Two identical wheels, 41.25 mm apart, carry torque down a closed gear case on a powered knee brace. One also meshes with a 12-tooth pinion shifted by 0.3 module, 28.5 mm away, and the other with an unshifted 36-tooth gear, 43.125 mm away; all teeth are module 1.25 with a 20° pressure angle. Each wheel runs on a 10 × 13 × 10 mm needle cage round a fixed 10 mm pin, between two hardened washers 16 mm across and 0.3 mm thick, in a space 11 mm high. The tooth force reaches 1,330 N at each mesh, in either direction. Turning is slow, 65°/s, in grease. The brace is worn, so mass counts. Ten a year.

Equal wheels at 41.25 mm need 33 teeth each, unshifted. I make them 10 mm wide, as long as the needle cage, which leaves 0.4 mm of end play between the washers.

Every tooth that meshes is loaded on both flanks, and the bore takes the sum of two meshes, about 2.7 kN. So the wheel is hobbed from 16MnCr5 and case-hardened, and the 13.01 mm bore is ground to serve as the needles' outer raceway. No separate ring is needed.

Mass comes out of the middle. A recess 3.5 mm deep in each face, from 18 to 31 mm diameter, leaves a 3 mm web and saves about 27 g a wheel. The hub stays wider than the washers, and the rim keeps 3.5 mm under the tooth roots. Fillets of 1 mm ease the corners at the web.

The part in build123d (millimetres):

```python
"""Idler gear."""

import math
from build123d import *

TRAIN_MODULE = 1.25
IDLER_TEETH = 33
LEAD_IN = 0.3
NEEDLE_PLAY = 0.01  # needle cages run on h5 pins in G6 bores
BACKLASH = 0.06
PRESSURE_ANGLE = 20
TOOTH_CHAMFER = 0.5
TRAIN_WIDTH = 10
IDLER_BORE = 13
IDLER_RECESS = (18, 31)
IDLER_WEB = 3
IDLER_FILLET = 1


def polar(r, angle):
    return r * math.cos(math.radians(angle)), r * math.sin(math.radians(angle))


def chamfered(corners):
    """(diameter, z[, chamfer]) corners of a turned wall, top to bottom, as plain (diameter, z) points."""
    points = []
    for k, (d, z, *edge) in enumerate(corners):
        if not edge:
            points.append((d, z))
            continue
        for other in (corners[k - 1], corners[(k + 1) % len(corners)]):
            run = math.hypot((other[0] - d) / 2, other[1] - z)
            points.append((d + (other[0] - d) * edge[0] / run, z + (other[1] - z) * edge[0] / run))
    return points


def turned(outside, inside=None):
    """The half section of a turned piece, from its outer and inner walls."""
    inside = inside or [(0, outside[0][1]), (0, outside[-1][1])]
    with BuildSketch(Plane.XZ) as half:
        with BuildLine():
            Polyline(*[(d / 2, z) for d, z in chamfered(outside + inside[::-1])], close=True)
        make_face()
    return half.sketch


def annulus(bore, outside):
    with BuildSketch() as flat:
        Circle(outside / 2)
        Circle(bore / 2, mode=Mode.SUBTRACT)
    return flat.sketch


def tooth_outline(module, teeth, shift, root, tip, thinned):
    """Involute teeth, the first on +x: edges as lists of two points (a line) or three (an arc)."""
    pitch, angle = module * teeth / 2, math.radians(PRESSURE_ANGLE)
    base = pitch * math.cos(angle)
    involute = lambda r: math.sqrt(max(r * r / base**2 - 1, 0)) - math.acos(min(base / r, 1))
    half = lambda r: math.degrees((module * (math.pi / 2 + 2 * shift * math.tan(angle)) - thinned) / (2 * pitch) + involute(pitch) - involute(r))
    foot, step, edges = max(root, base), 360 / teeth, []
    flank = (foot, (foot + tip) / 2, tip)
    for middle in (k * step for k in range(teeth)):
        rise, fall = [polar(r, middle - half(r)) for r in flank], [polar(r, middle + half(r)) for r in flank[::-1]]
        gap = [polar(root, middle + a) for a in (half(foot), step / 2, step - half(foot))]
        lead = [[polar(root, middle - half(foot)), rise[0]]] * (root < base)
        trail = [[fall[2], gap[0]]] * (root < base)
        edges += [*lead, rise, [rise[2], polar(tip, middle), fall[0]], fall, *trail, gap]
    return edges


def tip_d(module, teeth, shift):
    return module * (teeth + 2 + 2 * shift)


def gear(edges):
    with BuildSketch() as teeth:
        with BuildLine():
            add([Edge.make_three_point_arc(*e) if len(e) == 3 else Edge.make_line(*e) for e in edges])
        make_face()
    return teeth.sketch


def tooth_gaps(module, teeth, shift):
    """What the hob takes from a blank."""
    tip = tip_d(module, teeth, shift) / 2
    with BuildSketch() as gaps:
        Circle(tip + 1)
        add(gear(tooth_outline(module, teeth, shift, module * (teeth / 2 - 1.25 + shift), tip + 0.05, BACKLASH)), mode=Mode.SUBTRACT)
    return gaps.sketch


def lifted(sketch, z):
    return sketch.moved(Pos(0, 0, z))


IDLER_GEAR = (TRAIN_MODULE, IDLER_TEETH, 0)


def wheel_blank(teeth, width, bore):
    """A wheel that runs on needles, with a lead-in on its teeth and its bore."""
    return [(tip_d(*teeth), z, TOOTH_CHAMFER) for z in (width, 0)], [(bore + NEEDLE_PLAY, z, LEAD_IN) for z in (width, 0)]


IDLER, IDLER_RECESS_DEPTH = wheel_blank(IDLER_GEAR, TRAIN_WIDTH, IDLER_BORE), (TRAIN_WIDTH - IDLER_WEB) / 2

with BuildPart() as part:
    revolve(turned(*IDLER), Axis.Z)
    extrude(tooth_gaps(*IDLER_GEAR), TRAIN_WIDTH, mode=Mode.SUBTRACT)
    for z in (0, TRAIN_WIDTH - IDLER_RECESS_DEPTH):
        extrude(lifted(annulus(*IDLER_RECESS), z), IDLER_RECESS_DEPTH, mode=Mode.SUBTRACT)
    fillet(part.edges().filter_by(GeomType.CIRCLE).filter_by_position(Axis.Z, IDLER_RECESS_DEPTH, TRAIN_WIDTH - IDLER_RECESS_DEPTH), IDLER_FILLET)

result = part.part
```
